Three of these carry a granite-based bench machine of about 100 kg on a flat steel table, and the most heavily loaded one bears up to 500 N. Each fits an M10 thread in the underside of the stone. That thread is 25 mm deep, starts 0.3 mm inside the stone's face, and sits in a bonded metal plug whose hole is 22.2 mm wide; the bond allows 15 N m at most. The part must press on the stone around the plug, so that the weight doesn't push on the bond. Fifteen are needed a year, for a dry room at 20 °C.

The weight has to go from stone to table past the bonded plug. A flange of 40 mm diameter does that: outside the 22.2 mm hole it has a ring of about 870 mm², and 500 N presses there with 0.6 MPa.

Flange and stud are one piece, turned from stainless 303 bar, so nothing can work loose between them. The flange is 5 mm thick. The M10 stud is 16 mm long and can't reach the bottom of the 25 mm thread. Its first 1.5 mm is relieved to the root, so that the flange closes fully on the stone. The tip is chamfered to start the thread.

There are no spanner flats. The load only presses the foot home, so hand-tight is enough, and that stays well below 15 N m. A 0.5 mm chamfer keeps the lower edge from scratching the table.

The part in FreeCAD (millimetres):

```python
"""Foot."""

import math
import FreeCAD as App
import Part
from FreeCAD import Vector

PITCH = {2: 0.4, 3: 0.5, 4: 0.7, 5: 0.8, 6: 1, 10: 1.5}
RELIEF = 1.5
LEAD_IN = 0.5
FOOT_D, FOOT_H, FOOT_STUD = 40, 5, 16
LARGE_INSERT = {"thread": 10, "d": 22, "length": 25}


def turned(*profile):
    """Revolves the outline (diameter, z), closed along the axis."""
    points = [(0, profile[0][1]), *((d / 2, z) for d, z in profile), (0, profile[-1][1])]
    section = Part.makePolygon([Vector(x, 0, z) for x, z in points + points[:1]])
    return Part.Face(section).revolve(Vector(0, 0, 0), Vector(0, 0, 1), 360)


def spigot(d, tip, shoulder, pitch):
    """Outline of a threaded end from its tip to its shoulder, with chamfer and relief."""
    way, root = math.copysign(1, shoulder - tip), d - 1.6 * pitch
    return [(root, tip), (d, tip + way * 0.8 * pitch), (d, shoulder - way * RELIEF), (root, shoulder - way * RELIEF), (root, shoulder)]


foot = turned((FOOT_D - 2 * LEAD_IN, 0), (FOOT_D, LEAD_IN), (FOOT_D, FOOT_H), *spigot(LARGE_INSERT["thread"], FOOT_H + FOOT_STUD, FOOT_H, PITCH[10])[::-1])

result = foot
Part.show(result)
```
